- Job: tie the round base of a tall air tank to a concrete floor, at four places round it.
- The base is a vertical steel ring of 685.8 mm outside diameter; the lug is welded to it at floor level.
- Anchor: 5/8 in (15.9 mm), vertical, tightened from above with a socket. Its centre is 406.4 mm from the tank's axis.
- Load: 3.4 kN upward pull on one anchor when the tank is pushed sideways.
- The tank above is 914.4 mm in diameter. Nothing at floor level may stick out beyond it, where people would trip.
- Height at most 120 mm, below the base's access openings.
- Indoors, sometimes wet from the tank's drain.
- 2,400 a year.

The anchor pulls 63.5 mm away from the ring, which makes 216 N·m. A flat tab of 6.35 mm plate, 102 mm wide, would be stressed to about 315 MPa there, beyond S235's yield. Bending both edges up gives a channel 82 mm high, and the stress falls to about 11 MPa.

The sides are deep only where the moment is. They slope from full height near the ring down to the bend at the toe, which also opens the front for the socket. Between the bends 73 mm of flat floor is left for nut and washer.

The toe ends 447 mm from the axis, and its corners stay 7 mm inside the tank's outline. The heel is cut to the ring's radius for a close fillet weld. The 17.5 mm hole gives the anchor 1.6 mm of freedom.

It is one laser-cut blank with two brake bends. Their 8 mm inside radius is more than the plate's thickness, to avoid cracking.

The part in FreeCAD (millimetres):

```python
"""Lug. Its origin lies on the tank's axis."""

import math
import FreeCAD as App
import Part
from FreeCAD import Vector

INCH = 25.4
PLATE = INCH / 4  # shell, skirt and lugs
SKIRT_R = 13.5 * INCH
LUG_WIDTH, LUG_HEIGHT = 102, 82
LUG_REACH = 447  # toe, from the tank's axis
LUG_TOP = 14  # level edge at the top of each side
LUG_BEND_R = 8  # this plate cracks on a tighter bend
LUG_HEEL = math.sqrt(SKIRT_R**2 - (LUG_WIDTH / 2 - PLATE) ** 2)  # where the sides meet the skirt
ANCHOR_CIRCLE, ANCHOR_HOLE = 32 * INCH, 17.5


def channel(width, height, thickness, bend_r):
    """A bent U, its back on y = 0."""
    # both faces of the plate bend about (-x, y) and (x, y)
    outer_r = bend_r + thickness
    y = outer_r
    x = width / 2 - outer_r
    edges = []
    # along the outside to the right, then back along the inside
    for s, r, next_r in ((1, outer_r, bend_r), (-1, bend_r, outer_r)):
        d = r * math.sqrt(0.5)
        start = Vector(-s * (x + r), height, 0)
        bend_1 = Vector(-s * (x + r), y, 0)
        back_1 = Vector(-s * x, y - r, 0)
        back_2 = Vector(s * x, y - r, 0)
        bend_2 = Vector(s * (x + r), y, 0)
        end = Vector(s * (x + r), height, 0)
        edges += [
            Part.LineSegment(start, bend_1).toShape(),
            Part.Arc(bend_1, Vector(-s * (x + d), y - d, 0), back_1).toShape(),
            Part.LineSegment(back_1, back_2).toShape(),
            Part.Arc(back_2, Vector(s * (x + d), y - d, 0), bend_2).toShape(),
            Part.LineSegment(bend_2, end).toShape(),
            Part.LineSegment(end, Vector(s * (x + next_r), height, 0)).toShape(),
        ]
    return Part.Face(Part.Wire(edges))


section = channel(LUG_WIDTH, LUG_HEIGHT, PLATE, LUG_BEND_R)
# stand the section up across the x axis, at the heel
section.Placement = App.Placement(
    Vector(LUG_HEEL, 0, 0),
    App.Rotation(Vector(0, 1, 0), Vector(0, 0, 1), Vector(1, 0, 0)),
)
lug = section.extrude(Vector(LUG_REACH - LUG_HEEL, 0, 0))

slope = Part.Face(Part.makePolygon([
    Vector(LUG_REACH, -LUG_WIDTH, PLATE + LUG_BEND_R),
    Vector(LUG_REACH, -LUG_WIDTH, LUG_HEIGHT),
    Vector(LUG_HEEL + LUG_TOP, -LUG_WIDTH, LUG_HEIGHT),
    Vector(LUG_REACH, -LUG_WIDTH, PLATE + LUG_BEND_R),
]))
lug = lug.cut(slope.extrude(Vector(0, 2 * LUG_WIDTH, 0)))

# turned so that the cylinder's seam is clear of the lug
skirt = Part.makeCylinder(SKIRT_R, LUG_HEIGHT + 2, Vector(0, 0, -1))
lug = lug.cut(skirt.rotated(Vector(0, 0, 0), Vector(0, 0, 1), 180))
lug = lug.cut(Part.makeCylinder(ANCHOR_HOLE / 2, LUG_HEIGHT + 2, Vector(ANCHOR_CIRCLE / 2, 0, -1)))

result = lug
Part.show(result)
```
